Two sloping braces steady a wall printer's mast, and each meets its column at a joint that this part makes, 600 a year. Column and brace are 40 mm square profiles with an 8 mm slot in the middle of every face, and their outer sides are flush; from the column's back face at the joint's height, the brace's centreline is 33.5 mm behind and leans 5.5° towards the column as it rises. The joint passes 900 N along the brace either way, and must let the mast be set plumb on site, on the left brace and on the right.

Setting the mast plumb changes the brace's lean a little, so fixed holes would not meet its slot each time. I use a half-round plate against the brace's outer side, with two arc slots of 40 mm radius. Wherever the brace lies, its slot crosses each arc once, and an M6 screw goes there. The two screws are about 75 mm apart, so they hold the angle once tight.

A 40 mm flange, bent square, lies on the column's back with two M6 holes 56 mm apart in line with its slot. On either side of the joint each screw holds 450 N by friction, which takes 3 kN of clamping at a coefficient of 0.15.

The plate is 4 mm aluminium, laser-cut and bent once. Flange and screw heads fit into the gap of about 13 mm between column and brace. Upper and lower halves are alike, so the same piece, turned over, fits the other brace. It is powder-coated white.

The part in CadQuery (millimetres):

```python
"""Hinge plate. Its origin is on the column's back, in the plane of the brace's outer side."""

import math

import cadquery as cq

SIDES = (-1, 1)
CLEAR = {3: 3.4, 4: 4.5, 5: 5.5, 6: 6.6, 8: 9.0}
ANGLE_T = 4
PROFILE = 40
HINGE_R = 52
HINGE_ARC_R = 40
HINGE_OUT = 20
HINGE_HOLES = 56


def arc_slot(r, start, size, width, depth):
    """A slot along an arc about the hinge, from the angle start over size degrees."""

    def at(radius, angle):
        a = math.radians(angle)
        return (radius * math.cos(a), radius * math.sin(a))

    inner, outer = r - width / 2, r + width / 2
    middle, end = start + size / 2, start + size
    return (
        cq.Workplane("XZ", origin=(-HINGE_OUT, 0, 0))
        .moveTo(*at(outer, start))
        .threePointArc(at(outer, middle), at(outer, end))
        .tangentArcPoint(at(inner, end), relative=False)
        .threePointArc(at(inner, middle), at(inner, start))
        .tangentArcPoint(at(outer, start), relative=False)
        .close()
        .extrude(depth)
    )


t = ANGLE_T

# the angle: straight part of the sheet, bend with an inside radius of t, and flange
plate = (
    cq.Workplane("XY", origin=(0, 0, -HINGE_R))
    .moveTo(-HINGE_OUT, -t)
    .lineTo(-2 * t, -t)
    .tangentArcPoint((0, t), relative=False)
    .lineTo(0, PROFILE - t)
    .lineTo(-t, PROFILE - t)
    .lineTo(-t, t)
    .tangentArcPoint((-2 * t, 0), relative=False)
    .lineTo(-HINGE_OUT, 0)
    .close()
    .extrude(2 * HINGE_R)
)

# the round end about the hinge
plate = plate.union(
    cq.Workplane("XZ")
    .moveTo(-HINGE_OUT, HINGE_R)
    .threePointArc((-HINGE_OUT - HINGE_R, 0), (-HINGE_OUT, -HINGE_R))
    .close()
    .extrude(t)
)

# hinge hole and slots
plate = plate.cut(
    cq.Workplane("XZ").center(-HINGE_OUT, 0).circle(CLEAR[4] / 2).extrude(t)
)
for start in (97, 191):
    plate = plate.cut(arc_slot(HINGE_ARC_R, start, 72, CLEAR[6], t))

# screw holes in the flange
plate = plate.cut(
    cq.Workplane("YZ")
    .pushPoints([(PROFILE / 2, s * HINGE_HOLES / 2) for s in SIDES])
    .circle(CLEAR[6] / 2)
    .extrude(-t)
)

result = plate
```
